A robot's crosswise arm is a rectangular tube, open at its tip. We need a cap that closes it and takes the pull of the belt's tension screw.

Take y 0 at the tube's end face, outward positive. The tube's outside spans x −0.5 to 69.35 and z −0.5 to 113.8, with a 6.35 mm wall and 9.5 mm outside corners. Its back wall, at x 69.35, has 5.5 mm holes at y −7, z 25 and 55. An M5 tension screw runs along y at x 52, z 89, to a roller carrier inside; its head bears on the cap with up to 760 N.

The belt roller turns inside on an axle at y −38, z 99. It is 50 mm across and moves 4 mm either way. Its carrier moves with it; that lies at x 42 to 63, z 52 to 107, with its outer face at y −20. The cap is visible to the customer. Quantity: 150 a year.

The screw pulls the cap against the tube's end, so the cap needs a stiff plate and something to locate it. I mill both in one piece from 6061-T6 and paint it.

The plate is 76 × 120 × 8 mm with 14 mm corners. It stands about 3 mm proud of the tube along the sides and 2 mm at the corners, which hides the sawn edge. A 5.5 mm hole lets the tension screw through.

A spigot reaches 12 mm into the tube, which leaves 4 mm to the roller carrier at its outermost. It stops at z 68, because the roller's lower edge is at z 74 and the roller can travel over it. The spigot is hollow, but its back wall stays 16.9 mm thick. That holds two blind M5 threads, 10 mm deep, for screws through the tube's back wall. Those screws only keep the cap in place; the belt's pull goes straight into the end face.

CAD program (FreeCAD, mm):

```python
"""Arm tip cap."""

import FreeCAD as App
import Part
from FreeCAD import Vector

RIGHT, BACK = Vector(1, 0, 0), Vector(0, 1, 0)
LEFT = -RIGHT
FRONT = -BACK
PITCH = {3: 0.5, 4: 0.7, 5: 0.8, 6: 1, 8: 1.25, 12: 1.75, 20: 1.5, 25: 1.5}  # M20 and M25: fine pitch
CORE = {3: 2.5, 4: 3.3, 5: 4.2, 6: 5, 8: 6.8, 12: 10.2, 20: 18.5, 25: 23.5}
CLEAR = {3: 3.4, 4: 4.5, 5: 5.5, 6: 6.6, 8: 9, 12: 13.5}
ARM_W = 69.85
TUBE_H = 114.3
ARM_T = 6.35
SKIM = 0.5
ARM_H, ARM_BACK, ARM_MID = TUBE_H - SKIM, ARM_W - SKIM, ARM_W / 2 - SKIM
ARM_CAP_SCREWS = (25, 55)
Y_TENSION = (52, 89)


def span(mid, size):
    return mid - size / 2, mid + size / 2


def slab(between, x, z, r):
    """A block between two levels of y, with its four edges along y rounded."""
    corner = Vector(x[0], min(between), z[0])
    box = Part.makeBox(x[1] - x[0], abs(between[1] - between[0]), z[1] - z[0], corner)
    edges = [e for e in box.Edges if abs(e.tangentAt(e.FirstParameter).y) > 0.9]
    return box.makeFillet(r, edges)


def drill(point, way, d, depth):
    return Part.makeCylinder(d / 2, depth, point, way)


def tap(point, way, d, depth):
    """A blind tapped hole, with its core drilled deeper to a conical end."""
    drilled = depth + 3 * PITCH[d]
    thread = Part.makeCylinder(d / 2, depth, point, way)
    core = Part.makeCylinder(CORE[d] / 2, drilled, point, way)
    tip = Part.makeCone(CORE[d] / 2, 0, 0.3 * CORE[d], point + way * drilled, way)
    return thread.multiFuse([core, tip]).removeSplitter()


def arm_cap(way):
    """A red plate with a hollow spigot that enters the arm along y (way 1) or against it (-1)."""
    inset, back = ARM_T + 0.5, ARM_BACK - ARM_T - 0.1
    plate = slab((-8 * way, 0), span(ARM_MID, 76), span(ARM_H / 2, 120), 14)
    spigot = slab((0, 12 * way), (inset - SKIM, back), (inset - SKIM, 68), 4)
    hollow = slab((0, 12 * way), (11, 46), (12, 62), 8)
    body = plate.fuse(spigot.cut(hollow))
    for z in ARM_CAP_SCREWS:
        body = body.cut(tap(Vector(back, 7 * way, z), LEFT, 5, 10))
    return body


cap = arm_cap(-1)
cap = cap.cut(drill(Vector(Y_TENSION[0], 8, Y_TENSION[1]), FRONT, CLEAR[5], 8))

result = cap.removeSplitter()
Part.show(result)
```
